This is a side wall of the welded yoke that carries an articulated vehicle's steering hinge. Take the front face of the yoke's 60 mm back plate as datum; that plate is 436 mm wide.

- Two walls stand upright on it, centred 180 mm either side of the middle.
- Above and below, each wall meets a horizontal fork plate; the two plates' facing surfaces are 443.8 mm apart.
- A 25 mm front plate, 335 mm wide, fits between the walls, with its rear face 140 mm ahead of the datum. It has a round window of 268 mm, centred 175 mm above the lower fork plate.
- The hinge axis is 290 mm ahead. The lower hinge pin, with a 120 mm head, is drawn out sideways along that line and must pass.

The steering cylinders twist the yoke about the upright axis with up to 52 kN m. Outdoor use, painted with the yoke. 24 a year.

With the back and front plates the two walls form a closed box, which is what resists the twist. At 25 mm thick the shear is 52 kN m / (2 x 360 x 182 x 25 mm³) = 16 MPa where the front plate is whole. Beside its window only two strips 33.5 mm wide are left. Even if these carried nothing, the walls would take the twist as a couple of 52 kN m / 360 mm = 144 kN each. That is 144 kN / (185 x 25 mm²) = 31 MPa of shear. Over the window's height it also bends each wall with 144 kN x 134 mm = 19.3 kN m, or 135 MPa on a section modulus of 25 x 185² / 6 = 142 600 mm³. S355 plate, which yields at 345 MPa in this thickness, therefore has ample reserve, and the thickness also gives the welds a stout edge. The wall is a flat laser-cut blank with no machining.

Its height is the full 443.8 mm between the fork plates. At top and bottom it reaches 210 mm forward, for a long weld to each fork plate. That stops 20 mm short of the hinge pin's head as it comes out sideways.

Between these ends the front edge steps back to 185 mm. It still stands 20 mm past the front plate, so a fillet weld has a ledge to lie on. R60 corners ease the change of width.

The part in CadQuery (millimetres):

```python
"""Yoke web. x = 0 is the middle of its thickness and y = 0 the back plate's front face; z is the height above the ground, so its lower edge is at 615.1."""

import math
import cadquery as cq

WEB_T = 25
YOKE_DEPTH = 140
WEB_REACH = 210
KNUCKLES_Z = (562, 1112)
FORK_T = 25
FORK_GAP = 56.2

WEB_Z = KNUCKLES_Z[0] + FORK_GAP / 2 + FORK_T, KNUCKLES_Z[1] - FORK_GAP / 2 - FORK_T  # between the forks

(low, high), waist = WEB_Z, YOKE_DEPTH + WEB_T + 20

# the waist's corners are rounded at 60
slope = math.atan2(WEB_REACH - waist, 70 - 25)
setback = 60 * math.tan(slope / 2)
dy, dz = setback * math.sin(slope), setback * math.cos(slope)

web = (
    cq.Workplane("YZ")
    .moveTo(0, low)
    .lineTo(WEB_REACH, low)
    .lineTo(WEB_REACH, low + 25)
    .lineTo(waist + dy, low + 70 - dz)
    .tangentArcPoint((waist, low + 70 + setback), relative=False)
    .lineTo(waist, high - 70 - setback)
    .tangentArcPoint((waist + dy, high - 70 + dz), relative=False)
    .lineTo(WEB_REACH, high - 25)
    .lineTo(WEB_REACH, high)
    .lineTo(0, high)
    .close()
    .extrude(WEB_T / 2, both=True)
)

result = web
```
